A survey prism rides on a small carriage and must stand upright and repeatably on it. Datum: the prism's axis, on the carriage's top face.

Below is an aluminium plate, 8 mm thick, with three M4 threads equally spaced on a 56 mm circle. A level 24 mm across stands 58 mm from the axis. Above, the prism has a 5/8-11 female thread 19 mm deep in a flat seat 46 mm across. It weighs 0.5 kg, with its optical centre 76 mm above that seat.

The carriage travels at 400 mm/s, and the cart shakes it with up to 3 g on the road. The prism is unscrewed every night, in the wet. Five a year.

The prism must seat on its flat face, not on its thread. So flange face and 5/8-11 stud are turned together from 6061-T6, which keeps them square. The stud is 16 mm long and can't bottom in the 19 mm socket. A relief 4 mm long and 12.6 mm across, below the thread's root, lets the prism screw right down.

The flange is 70 mm across and 14 mm thick. Three 4.5 mm holes on the 56 mm circle take M4 × 20 screws, which enter the carriage by 6 mm. Their 7 mm heads stay 1.5 mm clear of the prism's seat. The level is 11 mm away.

At 3 g the prism pulls sideways with 15 N, 76 mm up: 1.1 N m, or 6 MPa in the relief. Strength is no issue, so aluminium keeps the carriage light. Black anodising protects it from the wet and hardens the thread for nightly use.

CAD program (CadQuery, mm):

```python
"""Prism foot."""

import cadquery as cq

PRISM_FOOT_D = 70
PRISM_FOOT_H = 14
PRISM_PCD = 56
STUD_D = 15.875
STUD_L = 16
STUD_RELIEF = (12.6, 4)
CLEAR = {3: 3.4, 4: 4.5, 5: 5.5, 6: 6.6, 8: 9, 10: 11}


def turned(*points):
    """Revolves a section given as (diameter, z)."""
    return (
        cq.Workplane("XZ")
        .polyline([(d / 2, z) for d, z in points])
        .close()
        .revolve(360, (0, 0, 0), (0, 1, 0))
    )


top, (neck, relief) = PRISM_FOOT_H + STUD_L, STUD_RELIEF
foot = turned(
    (0, 0),
    (PRISM_FOOT_D - 1, 0),
    (PRISM_FOOT_D, 0.5),
    (PRISM_FOOT_D, PRISM_FOOT_H - 1),
    (PRISM_FOOT_D - 2, PRISM_FOOT_H),
    (neck, PRISM_FOOT_H),
    (neck, PRISM_FOOT_H + relief),
    (STUD_D, PRISM_FOOT_H + relief),
    (STUD_D, top - 1.6),
    (STUD_D - 3.2, top),
    (0, top),
)
holes = (
    cq.Workplane("XY")
    .polarArray(PRISM_PCD / 2, 0, 360, 3)
    .circle(CLEAR[4] / 2)
    .extrude(PRISM_FOOT_H)
)

result = foot.cut(holes)
```
